- Purpose: in each flank of a robotic fish, an M5 x 12 button screw passes through the hull, and its tip steadies the chassis inside. This part gives the screw its thread and its sealing face.
- Hull: printed resin, in a boss 19 mm across and 6.5 mm thick, at the bottom of a dimple 12.2 mm wide at its floor.
- Seal: a bonded washer, 5.7 x 9 x 1 mm, lies under the screw's head. It needs a smooth, hard, flat face level with the dimple's floor.
- Inside: the chassis slides past 7.5 mm behind that face.
- The screw's tip must reach at least 10 mm behind the face.
- Fresh water to 1.5 m; the screw is undone at each service.
- 40 a year.

A screw that is undone at every service would wear a thread in resin, and a printed face is a poor seat for a seal. So I turn a bush from 316 stainless, tap it M5 right through and bond it into the hull.

The sealing face is on a flange 12 mm across, which leaves 1.5 mm all round the 9 mm washer. The screw pulls its own head against this flange, so the tightening force stays inside the bush and doesn't load the glue. The face is finished last.

Behind the 2 mm flange the body is 9 mm across. At 6.5 mm overall it ends flush with the boss, 1 mm clear of the passing chassis, and gives about eight turns of thread. With the washer in place, the screw's tip stands 11 mm behind the face. A 0.5 mm chamfer leads the body into its hole.

The model, in CadQuery:

```python
"""Flank bush. Sealing face on z = 0; it is tapped M5 through."""

import cadquery as cq

FLANK_BUSH_D, FLANK_BUSH_L, FLANK_FLANGE_D, FLANK_FLANGE_T = 9, 6.5, 12, 2


def turned(points):
    """A round piece, from the (diameter, z) corners of its half section."""
    return (
        cq.Workplane("XZ")
        .polyline([(d / 2, z) for d, z in points])
        .close()
        .revolve(360, (0, 0), (0, 1))
    )


result = turned([
    (5, 0),
    (FLANK_FLANGE_D, 0),
    (FLANK_FLANGE_D, -FLANK_FLANGE_T),
    (FLANK_BUSH_D, -FLANK_FLANGE_T),
    (FLANK_BUSH_D, 0.5 - FLANK_BUSH_L),
    (FLANK_BUSH_D - 1, -FLANK_BUSH_L),
    (5, -FLANK_BUSH_L),
])
```
